In a walking toy one gear has two duties: it passes the drive between two leg cranks, and in one direction only it takes along a winding pinion on the same axis. Heights from its seat, mm.
- Axle: fixed steel pin, 1.5 mm.
- Space: seat at 0, plate at 2.4. Round the seat runs a ring groove, 1.6 wide at 2.6 radius, its bottom at −0.5.
- Cranks: two acetal gears of 28 teeth, module 0.4, 20°, each 11.2 away, from 0 to 2.2. Ratio 1:1. This gear is lowered between them.
- Winding pinion: its 3.6 mm hub comes down to 0.9. Two nylon pawls, opposite each other, lie from 1.0 to 2.2. Their tips stand at 4.02 radius and can spring inward by 0.35.
- Seen from above, anticlockwise must drive the pawls and clockwise must let them click past.
- 377 rpm; up to 21 mN m on the pawls.
- 200,000 a year, greased.

The pawls fit inside the gear, so the ratchet goes into its upper face and adds no height. It has 14 notches. An even number lets both opposite pawls engage together. The crests lie at 3.7 mm radius and the roots at 4.2 mm, so a pawl tip catches 0.32 mm of a steep face one way and slides up a ramp the other.

At 21 mN m each pawl pushes with 21 / 2 / 3.9 = 2.7 N on 0.32 × 1.2 mm, about 7 MPa. Acetal bears that and slides well against nylon, and moulding forms teeth and notches in one piece. The cranks are acetal too, a pair that wears faster than acetal on nylon, so the outer teeth depend on their grease.

Between the notches and the roots of the outer teeth 0.84 mm remains. A 0.9 mm web below carries the 1.6 mm bore. The gate's mark lies in a shallow dimple under the web and runs round over the seat's groove. The lower ends of the teeth are chamfered for the lowering into mesh.

CAD program (CadQuery, mm):

```python
"""Ratchet gear. An idler with an inner ratchet, which takes the pawls along when it turns anticlockwise. Its seat, the brief's 0, lies at z = 15.9."""

import math
import cadquery as cq


def sin(angle):
    return math.sin(math.radians(angle))


def cos(angle):
    return math.cos(math.radians(angle))


def polar(centre, radius, angle):
    return (centre[0] + radius * cos(angle), centre[1] + radius * sin(angle))


wall = 1.2
play = 0.2                    # running clearance of mouldings
lead_in = 0.3
gate_dimple = (1.2, 0.1)      # across and deep: it sinks a gate's mark under a running face
belly = 14.5
floor_top = belly + wall
gear_z, gear_face = floor_top + play, 2.2
gear_top = gear_z + gear_face
pin_d = 1.5
module, pressure_angle, backlash = 0.4, 20, 0.1
addendum = 1.15
dedendum = 1.4
flat_teeth = 28
web_gate_r = 2.6
ratchet_z, ratchet_notches, ratchet_tip_r, ratchet_root_r = gear_z + 0.9, 14, 3.7, 4.2

pitch_r = module * flat_teeth / 2
base_r, root_r, tip_r = pitch_r * cos(pressure_angle), pitch_r - module * dedendum, pitch_r + module * addendum
thickness = module * math.pi / 2 - backlash / 2


def turned(profile):
    """A profile of (radius, height) revolved about the z axis."""
    return cq.Workplane("XZ").polyline(profile).close().revolve(360, (0, 0, 0), (0, 1, 0))


def involute(r):
    slope = math.acos(min(base_r / r, 1))
    return math.tan(slope) - slope


def flank(r, way, at):
    return polar((0, 0), r, at + way * math.degrees(thickness / (2 * pitch_r) + involute(pitch_r) - involute(r)))


def teeth(count, start):
    """An involute wheel's outline, with a tooth on +x."""
    mid_r, step = (base_r + tip_r) / 2, 360 / count
    outline = cq.Workplane("XY", origin=(0, 0, start)).moveTo(*flank(root_r, -1, 0))
    for at in (k * step for k in range(count)):
        outline = (
            outline
            .lineTo(*flank(base_r, -1, at))
            .threePointArc(flank(mid_r, -1, at), flank(tip_r, -1, at))
            .lineTo(*flank(tip_r, 1, at))
            .threePointArc(flank(mid_r, 1, at), flank(base_r, 1, at))
            .lineTo(*flank(root_r, 1, at))
            .lineTo(*flank(root_r, -1, at + step))
        )
    return outline.close()


AXIS = (0, 0)

# the lower ends of the teeth are chamfered, so that they find their mesh as the wheel is lowered
entry = turned([(tip_r - lead_in, gear_z), (tip_r + 0.1, gear_z), (tip_r + 0.1, gear_z + lead_in + 0.1)])

step = 360 / ratchet_notches
ratchet = (
    cq.Workplane("XY", origin=(0, 0, ratchet_z))
    .polyline([polar(AXIS, r, k * step + more) for k in range(ratchet_notches)
               for r, more in ((ratchet_tip_r, 0), (ratchet_root_r, 0), (ratchet_root_r, 5))])
    .close()
    .extrude(gear_top - ratchet_z)
)

bore_r, mouth = (pin_d + 0.1) / 2, 0.15
bore = turned([(0, gear_z), (bore_r + mouth, gear_z), (bore_r, gear_z + mouth), (bore_r, ratchet_z), (0, ratchet_z)])

dimple = (
    cq.Workplane("XY", origin=(web_gate_r, 0, gear_z))
    .circle(gate_dimple[0] / 2)
    .extrude(gate_dimple[1])
)

gear = (
    teeth(flat_teeth, gear_z)
    .extrude(gear_face)
    .cut(entry)
    .cut(ratchet)
    .cut(bore)
    .cut(dimple)
)

result = gear
```
